The heel joins a classical guitar's neck to the back of its body. Heights are measured down from the soundboard's face, lengths from the body's neck end.

The neck's flat underside is at 25 mm and the back's inner face at 87.5 mm. Inside the body the neck ends in a block 62 mm wide and 32 mm long. The heel continues that block, with its slots for the two 3 mm sides. Each slot has a round bottom, 6 mm from the centre line. The side starts at 9.5 mm, and the slot is 7 mm wide there, with its rear wall opening at 6° for a wedge. The first bar on the back is 141 mm in.

The strings pull 420 N, 10 mm above the soundboard, and try to swing the heel's lower end away from the body. Outside, the player's hand has to pass round it to the high frets, and the surface runs on from the neck's. 5,000 a year.

Soundboard and back hold the heel between them. The moment of 420 × 10 = 4,200 N mm, over the 87.5 mm down to the back, leaves 48 N for the joint there. The glue could carry that on a small area, but a short joint would bend the thin back locally. So a foot 62 mm wide and 12 mm thick runs on from the block, to 70 mm inside the body.

The heel is mahogany, like the neck, so both move alike and can be sanded as one. It is routed from a block, with the joint face and the slots cut first. Two 6 mm dowel holes, 13 mm deep, stand 34 mm apart along the centre line and keep the slots of both parts in line during gluing.

Outside, the heel narrows toward the back, to about 28 mm wide and 22 mm proud of the body. That clears room for the hand. Between the slots a 12 mm web ties this outer part to the block.

CAD program (CadQuery, mm):

```python
"""Heel."""

from math import comb, cos, radians, sin, tan
import cadquery as cq

DEPTH = 90  # at heel and tail
BACK_T = 2.5
JOINT_W = 62
NECK_BLANK = 25
HEEL = [(100, 1, 100, -17, 29.5), (60, 1, 70, -17.3, 30.5), (5, 1, 45, -17.5, 30), (-28, 28, 28, -22, 34), (-1, -5, 26, -40, 33), (-1, -55, 24, -65, 22),
        (-1, BACK_T - DEPTH, 22, BACK_T - DEPTH, 14)]  # control sections of a Bezier sweep
BLOCK_L, FOOT_L, FOOT_T = 32, 70, 12
WEB_W = 12
SLOT_W = 7
WEDGE_ANGLE = 6
HEEL_DOWEL_D, HEEL_DOWEL_L, HEEL_DOWEL_Y = 6, 25, (-20, 14)
DOWEL_ROOM = 0.5
SIDE_START = (WEB_W + SLOT_W) / 2
HEEL_DOWELS = [(0, y) for y in HEEL_DOWEL_Y]


def section(y, z, crown_y, crown_z, half):
    chord, side = cq.Vector(0, y, z), cq.Vector(half, 0, 0)
    rise = cq.Vector(0, crown_y - y, crown_z - z) * (4 / 3)
    crown = cq.Edge.makeBezier([chord - side, chord - side + rise, chord + side + rise, chord + side])
    return cq.Wire.assembleEdges([crown, cq.Edge.makeLine(chord + side, chord - side)])


def carved(*rows):
    return cq.Workplane(obj=cq.Solid.makeLoft([section(*row) for row in rows]))


def bezier(rows, steps):
    n = len(rows) - 1
    return [tuple(sum(comb(n, k) * t**k * (1 - t) ** (n - k) * value for k, value in enumerate(column)) for column in zip(*rows)) for t in (j / steps for j in range(steps + 1))]


HEEL_ROWS = bezier(HEEL, 16)


def slot_back(x):
    """The slanted wall of the side's slot, on which the wedge bears."""
    return -SLOT_W / 2 * (1 + 1 / cos(radians(WEDGE_ANGLE))) - (x - SIDE_START) * tan(radians(WEDGE_ANGLE))


def block_plan():
    """The neck block, and the web that ties it to the heel between the sides' slots."""
    r, angle = SLOT_W / 2, radians(WEDGE_ANGLE)
    wall = (SIDE_START - r * sin(angle), -r - r * cos(angle))
    return (
        cq.Workplane("XY", origin=(0, 0, -NECK_BLANK))
        .moveTo(0, 0)
        .lineTo(SIDE_START, 0)
        .threePointArc((SIDE_START - r, -r), wall)
        .lineTo(JOINT_W / 2, slot_back(JOINT_W / 2))
        .lineTo(JOINT_W / 2, -BLOCK_L)
        .lineTo(0, -BLOCK_L)
        .mirrorY()
    )


def neck_and_heel():
    below_blank = cq.Workplane("XY", origin=(0, 0, -DEPTH)).box(
        2 * JOINT_W, FOOT_L, DEPTH - NECK_BLANK, centered=(True, False, False)
    )
    block = block_plan().extrude(-(DEPTH - BACK_T - NECK_BLANK))
    return (
        carved(*HEEL_ROWS)
        .intersect(below_blank)
        .union(block)
        .copyWorkplane(cq.Workplane("XY", origin=(0, 0, -NECK_BLANK)))
        .pushPoints(HEEL_DOWELS)
        .hole(HEEL_DOWEL_D, HEEL_DOWEL_L / 2 + DOWEL_ROOM)
    )


foot = cq.Workplane("XY", origin=(0, -(BLOCK_L + FOOT_L) / 2, BACK_T - DEPTH)).box(
    JOINT_W, FOOT_L - BLOCK_L, FOOT_T, centered=(True, True, False)
)

result = neck_and_heel().union(foot)
```
